We need the upper shell of a delivery robot's head. It holds the front pane and takes a palm on the stop button.

Datum: middle of the crossbeam's top face. Axes lean back 10.5° with the head; x forward, z up.
- Crossbeam: M4 screws from below at (±18, ±100, 0).
- Lower shell: M4 screws from below at (−98, ±120, 14). Its underside, seen from the side, curves up and back through (−47, −124), (−77, −37), (−110, −2) and (−170, 56) in x and z, and the upper shell's rear edge follows it.
- Pillars, 498 over all and 433 between: they end on a level plane 132 below the datum.
- Front pane: 431 × 110 × 2 with rounded corners, stuck on at x 59, its lower edge 106 below the datum. Behind it a screen, 165 × 100 × 7, centred 52 below the datum, goes in from the front.
- Ceiling camera: lens top at (−51, 0, 47), pointing straight up, under a 50 × 1.5 round pane.
- Stop button: 16.2 hole, seat at (0, 185, 23), 27 high, 30 across.

Room: 550 wide, 270 deep, 90 above the datum. No paint. 3,000 a year.

A double-curved shell that may not be painted is moulded in white ABS, 3 mm thick. The face is 3.8 because the front pane lies in a 2 mm recess, which leaves 1.8 behind it.

The screen's window goes right through the face, 167 × 102, so the screen enters from the front. A slide forms it, and its edges are drafted for that.

Six bosses hang from the roof, four to the crossbeam and two to the lower shell. Each takes a brass M4 insert, since bare plastic threads would wear in service. Their walls are 2.7 to 2.9 thick where they meet the roof. A plain 3 mm roof bears about 1.8 without sink marks, and no paint will hide those. So the bosses' core pins run on until 2 mm of roof is left, and a groove 1 mm deep goes round each boss in the roof's underside. The largest ball that fits where wall and roof meet is then 2 + 2.9² / (4 × 2) = 3.05 across. That is less than the 3 + 1.8² / (4 × 3) = 3.27 of a 1.8 wall under a plain roof.

The stop button sits in a well that is 40 across at its floor and widens upward. The button stands about 15 mm proud of the shell, so a palm strikes it first. A shallow round seat in the roof holds the camera's pane. The lower edge is cut level to meet the pillars.

The part in CadQuery (millimetres):

```python
"""Hood. The brief's datum lies at (-6, 0, 124) here; the axes run the same way."""

import math
import cadquery as cq

WALL = 3  # moulded shells
SEAM = 0.6
DRAFT = 0.6  # degrees, on deep walls of hard mouldings; seats and rubber have none
SIDES = (1, -1)  # left, right
FRAME_Z, FRAME_T = 195, 5
FRAME_TOP = FRAME_Z + FRAME_T
PANE_T = 1.5
LEAN = 10.5
ROOT_X = 143
LINER_Y = 216.5
UPRIGHT_U = -6
HEAD_W = 908
NECK_Z = 1082  # seam between hood and pillar covers
FACE_U, FACE_WALL, FACE_EDGE, FACE_TILT = 53, 3.8, 5, 1
FACE = cq.Plane(
    origin=(FACE_U, 0, 0),
    xDir=(0, 1, 0),
    normal=(math.cos(math.radians(FACE_TILT)), 0, math.sin(math.radians(FACE_TILT))),
)
HOOD_ROWS = [(-185, 214, 172), (-150, 233, 180), (-115, 242, 181), (-80, 246, 178), (-45, 249, 173), (-10, 249, 166), (25, 247, 156), (60, 241, 143)]
HOOD_FULL, HOOD_BASE = 6, -30
CHIN = [(-53, 0), (-62, 44), (-83, 87), (-116, 122), (-150, 150), (-176, 180)]  # the head's underside from the side
ARCH_R = 24
FASCIA = [(220, 17, 34), (209, 118, 48), (0, 131, 1500)]  # half outline: y, w, corner radius
FASCIA_T = 2
DISPLAY = (165, 100, 7)
SCREEN_AT = 72
SKY_D = 50  # label camera's window, of acrylic that passes infrared
SKY = cq.Location((-56, 0, 174.5), (0, 8.5, 0))
STOP_AT, STOP_WELL, STOP_HOLE = (-6, 185, 147), 40, 16.2  # on the left shoulder, proud of the hood for a palm; IEC 60947-5-1 mounting hole
BEAM_TOP = 124
HOOD_SCREWS = [(UPRIGHT_U + du, side * 100) for du in (18, -18) for side in SIDES]
CHIN_WELLS = [(-104, side * 120, 138) for side in SIDES]


def tan(degrees):
    return math.tan(math.radians(degrees))


def hood_section(u, half, high, inset):
    points = []
    for k in range(25):
        c, s = math.cos(k * math.pi / 24), math.sin(k * math.pi / 24) * (k < 24)
        r, tall = (abs(c) ** HOOD_FULL + s ** HOOD_FULL) ** (-1 / HOOD_FULL), high - HOOD_BASE
        normal = cq.Vector(0, math.copysign(abs(c) ** (HOOD_FULL - 1), c) / half, s ** (HOOD_FULL - 1) / tall).normalized()
        points.append(cq.Vector(u, r * c * (half - tan(1.2) * tall * r * s), HOOD_BASE + tall * r * s) - normal * inset)
    return cq.Wire.assembleEdges([
        cq.Edge.makeSpline(points, parameters=list(range(25))),
        cq.Edge.makeLine(points[-1], points[0]),
    ])


def hood_body(inset=0.0):
    """The hood's outer body, closed by the face; with an inset, the room in it."""
    body = cq.Workplane(obj=cq.Solid.makeLoft([hood_section(*row, inset) for row in HOOD_ROWS]))
    beyond = cq.Workplane(FACE).workplane(offset=-inset * FACE_WALL / WALL).rect(1000, 1000).extrude(100)
    return body.cut(beyond).faces(">X").edges(">Z").fillet(FACE_EDGE - inset)


def over_chin():
    """All that lies above the head's sloping underside."""
    curve = cq.Edge.makeSpline([cq.Vector(p) for p in [(CHIN[0][0] + 2, -40), *CHIN, (CHIN[-1][0] - 25, CHIN[-1][1] + 27)]])
    points = [(p.x, p.y) for p in curve.positions([k / 12 for k in range(13)])]
    return (
        cq.Workplane("XZ")
        .spline(points)
        .lineTo(points[-1][0], 260)
        .lineTo(120, 260)
        .lineTo(120, points[0][1])
        .close()
        .extrude(300, both=True)
    )


def fascia_outline():
    corners = [*FASCIA, *((-y, w, radius) for y, w, radius in FASCIA[-2::-1])]
    points = [c[:2] for c in corners]
    outline = cq.Sketch().polygon([*points, points[0]])
    for y, w, radius in corners:
        outline = outline.reset().vertices(cq.selectors.NearestToPointSelector((y, w, 0))).fillet(radius)
    return outline.reset()


def neck_plane():
    """The level seam under the hood, in the head's frame."""
    return cq.Plane(cq.Location((0, 0, -HEAD_W), (0, LEAN, 0)) * cq.Location((-ROOT_X, 0, NECK_Z - FRAME_TOP)))


def bore(at, d, depth):
    """A cylinder up from a point, or down with a negative depth."""
    return cq.Workplane("XY", origin=at).circle(d / 2).extrude(depth)


def taper(at, d, depth, draft):
    """A boss or core pin that widens (or, with negative draft, narrows) from its start."""
    return cq.Workplane(obj=cq.Solid.makeCone(d / 2, d / 2 + depth * tan(draft), depth, cq.Vector(at), cq.Vector(0, 0, 1)))


HOOD_BOSSES = [(u, y, BEAM_TOP) for u, y in HOOD_SCREWS] + CHIN_WELLS
BOSS_GROOVE, BOSS_GROOVE_D = 1, 16  # depth of the groove round each boss, which keeps sink marks off the roof, and its outer diameter taken at the boss's lower end; draft leaves about 15.2 in the roof


def arch():
    """The opening under the face, between the pillars."""
    y = LINER_Y + 2 * ARCH_R * tan(1)
    outline = cq.Wire.makePolygon(
        [(LINER_Y, 0, 0), (-LINER_Y, 0, 0), (-y, -2 * ARCH_R, 0), (y, -2 * ARCH_R, 0)], close=True
    )
    outline = outline.fillet2D(ARCH_R, cq.Workplane(obj=outline).vertices(">Y").vals())
    start = cq.Workplane(FACE).workplane(offset=-2 * FACE_WALL).plane
    return cq.Workplane(obj=cq.Solid.extrudeLinear(outline.moved(start.location), [], cq.Vector(60, 0, 0)))


u, y, w = STOP_AT
room = hood_body(WALL)
roof = hood_body(WALL / 3)

hood = (
    hood_body()
    .cut(room)
    .intersect(over_chin())
    .cut(cq.Workplane(neck_plane()).rect(1000, 1000).extrude(-100))
    .cut(arch())
)

# drafted for the slide that forms it
window = cq.Sketch().push([(0, SCREEN_AT)]).rect(DISPLAY[0] + 2, DISPLAY[1] + 2).reset().vertices().fillet(2).reset()
hood = hood.cut(
    cq.Workplane(FACE).workplane(offset=-FACE_WALL - 1).placeSketch(window).extrude(2 * FACE_WALL, taper=-3)
)
hood = hood.cut(cq.Workplane(FACE).placeSketch(fascia_outline()).extrude(-FASCIA_T, taper=3))

raised = room.translate((0, 0, BOSS_GROOVE))  # grooves and core pins reach this far into the roof
for p in HOOD_BOSSES:
    hood = hood.cut(taper(p, BOSS_GROOVE_D, 70, -DRAFT).intersect(raised))
    hood = hood.union(taper(p, 9, 70, 0.7).intersect(roof))
for x, side, z in HOOD_BOSSES:  # seats of M4 heat-set inserts, cored on into the roof
    hood = hood.cut(bore((x, side, z), 5, 9))
    hood = hood.cut(taper((x, side, z + 9), 5, 50, -DRAFT).intersect(raised))

hood = (
    hood.union(taper((u, y, w - WALL), STOP_WELL + 5, 50, 10).intersect(roof))
    .cut(taper(STOP_AT, STOP_WELL, 50, 10))
    .cut(bore((u, y, w + 1), STOP_HOLE, -10))
)

sky_x, sky_y, sky_z = SKY.toTuple()[0]
hood = (
    hood.cut(cq.Workplane(obj=taper((0, 0, -PANE_T), SKY_D + SEAM, 6, 11).val().moved(SKY)))
    .cut(bore((sky_x, sky_y, sky_z + 10), SKY_D - 8, -25))
)

result = hood
```
